A spring balancer pulls on a robot's lower arm through this pin, with up to 32 kN across it. Distances run inward from a round seat, 110 across, on the arm's outer cheek. That cheek has a 55 mm bore from 0 to 43, and the inner cheek a 45 mm bore from 154 to 195. Between them the balancer's eye holds a roller bearing with a 45 mm bore, from 91 to 119, whose inner ring must sit tight. A loose spacer with a 45.3 bore fills the gap from there to the inner cheek. Two M8 threads lie in the seat, 72 apart. The pin goes in from outside, once the eye has been jacked into line, and must come out again for service. 1,500 are made a year.

The pin is a beam between two cheeks. Taking each contact at its middle, the outer cheek carries 13.8 kN, and the moment under the bearing is 13.8 × 83.5 = 1,150 N m. In the 45 mm section that makes about 130 MPa, so I use 42CrMo4, turned from bar.

The diameters step down inward, so each fit only starts near its own place. The first length, 54.96 across, fills the outer bore and ends in a shoulder at 91, against which the bearing's ring lies. The next 32 mm are a full 45 and hold the ring tight. Beyond that the pin is 44.97, which slides into the inner cheek by hand. A cone 6 long and a tip 41 across find the bores.

All seats are turned in one chucking, because they must line up across 190 mm. A flange, 92 across and 8 thick, takes the two M8 screws. They only keep the pin in; the bores carry the load.

With the two screw holes alone, the pin couldn't be got out again: the ring grips it, the flange would offer nothing to pull on, and the robot's turret, 23 mm behind the inner cheek, leaves no room to drive it out from there. So the flange also has two M8 threads right through, 72 apart, on a line at 45 degrees to that of the screw holes. Square to it, one screw would miss the seat, because a window in the outer cheek comes within 34 mm of the pin's axis there. Once the balancer's jacking screw holds the springs, two M8 screws in these threads, 50 long and threaded up to the head, push on the seat and force the pin out the 32 mm that free the ring, with packing between the eye and the outer cheek so that the eye can't follow.

The model, in CadQuery:

```python
"""Crank pin."""

import cadquery as cq

CLEAR = {4: 4.5, 5: 5.5, 6: 6.6, 8: 9, 10: 11, 12: 13.5, 16: 17.5, 20: 22}
SPOT_FACE = 2
BEARINGS = {"22209": (45, 85, 28)}
SLIDE = 0.03
EDGE_BREAK = 0.5

BALANCER_Y = -165
MAIN_FACE = 116
J2_BACK = 41
RING_OUT = -272
DISC_IN = J2_BACK - MAIN_FACE
CRANK_PIN = 45
PIN_SCREWS = [(-36, 0), (36, 0)]
FORCING_SCREWS = [(-25.5, -25.5), (25.5, 25.5)]  # they push on the seat to force the pin out, clear of the cheek's window
PIN_SEAT = RING_OUT + SPOT_FACE
PIN_FLANGE, EYE_BEARING = 8, [BALANCER_Y - PIN_SEAT + side * BEARINGS["22209"][2] / 2 for side in (-1, 1)]

flange_r = 92 / 2
shoulder_r = (CRANK_PIN + 9.96) / 2
bearing_r = CRANK_PIN / 2
seat_r = (CRANK_PIN - SLIDE) / 2
end_r = (CRANK_PIN - 4) / 2
bearing_end = EYE_BEARING[1] + 6
seat_end = DISC_IN - PIN_SEAT - 7
pin_end = DISC_IN - PIN_SEAT - 6

# half section (radius, z), with every proud corner broken
profile = [
    (0, -PIN_FLANGE),
    (flange_r - EDGE_BREAK, -PIN_FLANGE),
    (flange_r, -PIN_FLANGE + EDGE_BREAK),
    (flange_r, -EDGE_BREAK),
    (flange_r - EDGE_BREAK, 0),
    (shoulder_r, 0),
    (shoulder_r, EYE_BEARING[0] - EDGE_BREAK),
    (shoulder_r - EDGE_BREAK, EYE_BEARING[0]),
    (bearing_r, EYE_BEARING[0]),
    (bearing_r, bearing_end - 2),
    (seat_r, bearing_end),
    (seat_r, seat_end - 6),
    (end_r, seat_end),
    (end_r, pin_end - EDGE_BREAK),
    (end_r - EDGE_BREAK, pin_end),
    (0, pin_end),
]

flange_face = cq.Workplane("XY", origin=(0, 0, -PIN_FLANGE))

result = (
    cq.Workplane("XZ")
    .polyline(profile)
    .close()
    .revolve(360, (0, 0, 0), (0, 1, 0))
    .cut(flange_face.pushPoints(PIN_SCREWS).circle(CLEAR[8] / 2).extrude(PIN_FLANGE + 1))
    .cut(flange_face.pushPoints(FORCING_SCREWS).circle(8 / 2).extrude(PIN_FLANGE + 1))
)
```
